A desktop pen plotter has a carriage that rolls sideways on one horizontal beam between two feet. Design the beam.

- The feet's inner faces are 520 mm apart. Each has a pocket 40.4 wide, 20.2 high and 2 deep for the beam's end, with two M5 screws, level and 20 mm apart about the pocket's middle.
- Four rollers with 45° flanks, 15.2 across and with a 6 mm flat tread, run along the beam's front and rear sides at mid-height. Their upright axles stand 6 mm off each side.
- The carriage and its overhanging arm weigh 7 N and twist the beam with 0.9 N m.
- A motor lead with its plug, 10.8 x 4.8 mm, must pass from end to end out of sight.
- 400 a year, cheap enough for a kit.

The beam has to be structure, roller track and cable duct at once. Standard 20 x 40 V-slot profile in 6063 does all three, and at 400 a year it only needs sawing and tapping.

It lies flat, so the slots in its narrow sides face the rollers. Their mouths are 9.2 mm across 45° flanks and narrow to 6.3, which lets the 6 mm tread in and leaves the flanks to carry. The length is 520 + 2 × 2 = 524 mm, so both ends sit in their pockets.

The section's two cores are 20 mm apart and 4.2 mm in bore, the tapping size for M5. They are threaded 15 mm deep at each end. Between them lies a hollow 16.4 high and 12.2 wide in the middle, which passes the plug.

Bending is negligible: 7 N at mid-span with I above 10,000 mm⁴ gives less than 0.03 mm.

Twist counts for more. The closed walls round the hollow have a torsion constant of about 4,400 mm⁴, and each half of the beam takes half of the 0.9 N m: 450 × 260 / (26,000 × 4,400) = 0.001 rad. With the arm fully out, the pen is 390 mm from the beam's middle and its holder sinks by 0.4 mm. The pen floats by 2.5 mm on its slide, which takes that up.

The part in FreeCAD (millimetres):

```python
"""Base rail."""

import math
import FreeCAD as App
import Part
from FreeCAD import Vector

CELL = 20  # grid of the profile
PROFILE_R = 1.5
SLOT_MOUTH = 9.2  # across the 45 degree flanks, at the face
SLOT_OPEN = 6.3
SLOT_LIP = 1.8
SLOT_WIDE = 11
SLOT_DEEP = 6.1
WEB = 1.5
SLOT_R = 0.4
CORE_D = 4.2  # tapping size for M5
CORE_THREAD = 15
SPAN = 520  # between the feet's inner faces
RAIL_SEAT = 2  # each end of the rail lies so deep in the pocket of its foot
RAIL_L = SPAN + 2 * RAIL_SEAT


def mirrored(half):
    """A whole outline from its right half."""
    return [*half, *[(-x, y) for x, y in reversed(half)]]


def prism(points, corners, radius):
    """A bar of the rail's length over an outline, with the given corners rounded."""
    runs = []  # the points where each corner starts and ends
    edges = []
    for i, point in enumerate(points):
        p = Vector(*point, 0)
        if point not in corners:
            runs.append((p, p))
            continue
        back = (Vector(*points[i - 1], 0) - p).normalize()
        ahead = (Vector(*points[(i + 1) % len(points)], 0) - p).normalize()
        angle = back.getAngle(ahead) / 2
        reach = radius / math.tan(angle)
        middle = p + (back + ahead).normalize() * (radius / math.sin(angle) - radius)
        start, end = p + back * reach, p + ahead * reach
        runs.append((start, end))
        edges.append((i, Part.Arc(start, middle, end).toShape()))
    arcs = dict(edges)
    outline = []
    for i, (start, end) in enumerate(runs):
        if i in arcs:
            outline.append(arcs[i])
        outline.append(Part.makeLine(end, runs[(i + 1) % len(runs)][0]))
    return Part.Face(Part.Wire(outline)).extrude(Vector(0, 0, RAIL_L))


def slot_prism(mouth):
    """One slot, opening toward +y, about the middle of its cell."""
    face, floor = CELL / 2, CELL / 2 - SLOT_DEEP
    slant = WEB / math.sqrt(2)
    half = [(mouth / 2 + 1, face + 1), (SLOT_OPEN / 2, face - (mouth - SLOT_OPEN) / 2), (SLOT_OPEN / 2, face - SLOT_LIP),
            (SLOT_WIDE / 2, face - SLOT_LIP), (SLOT_WIDE / 2, SLOT_WIDE / 2 + slant), (floor - slant, floor)]
    return prism(list(reversed(mirrored(half))), mirrored(half[3:]), SLOT_R)


def hollow_prism():
    """The hollow between the two cores."""
    slant, core = WEB / math.sqrt(2), CELL / 2 - SLOT_DEEP
    neck = (CELL - SLOT_WIDE) / 2 - WEB
    side = [(neck, CELL / 2 - SLOT_LIP), (neck, CELL / 2 - neck - slant), (SLOT_DEEP, core - slant)]
    points = list(reversed(mirrored(side + [(x, -y) for x, y in reversed(side)])))
    return prism(points, points, SLOT_R)


# 20 x 40 profile, long side along x
middles = (-CELL / 2, CELL / 2)
section = [(-CELL, -CELL / 2), (CELL, -CELL / 2), (CELL, CELL / 2), (-CELL, CELL / 2)]
bar = prism(section, section, PROFILE_R)

slot = slot_prism(SLOT_MOUTH)
places = [(x, a) for x in middles for a in (0, 180)] + [(middles[0], 90), (middles[-1], -90)]
cuts = [slot.rotated(Vector(0, 0, 0), Vector(0, 0, 1), a).translated(Vector(x, 0, 0)) for x, a in places]
cuts.append(hollow_prism())

# cores, with an M5 thread in each end
for x in middles:
    cuts.append(Part.makeCylinder(CORE_D / 2, RAIL_L, Vector(x, 0, 0)))
    for z in (0, RAIL_L - CORE_THREAD):
        cuts.append(Part.makeCylinder(5 / 2, CORE_THREAD, Vector(x, 0, z)))

result = bar
for tool in cuts:
    result = result.cut(tool)
result = result.removeSplitter()
Part.show(result)
```
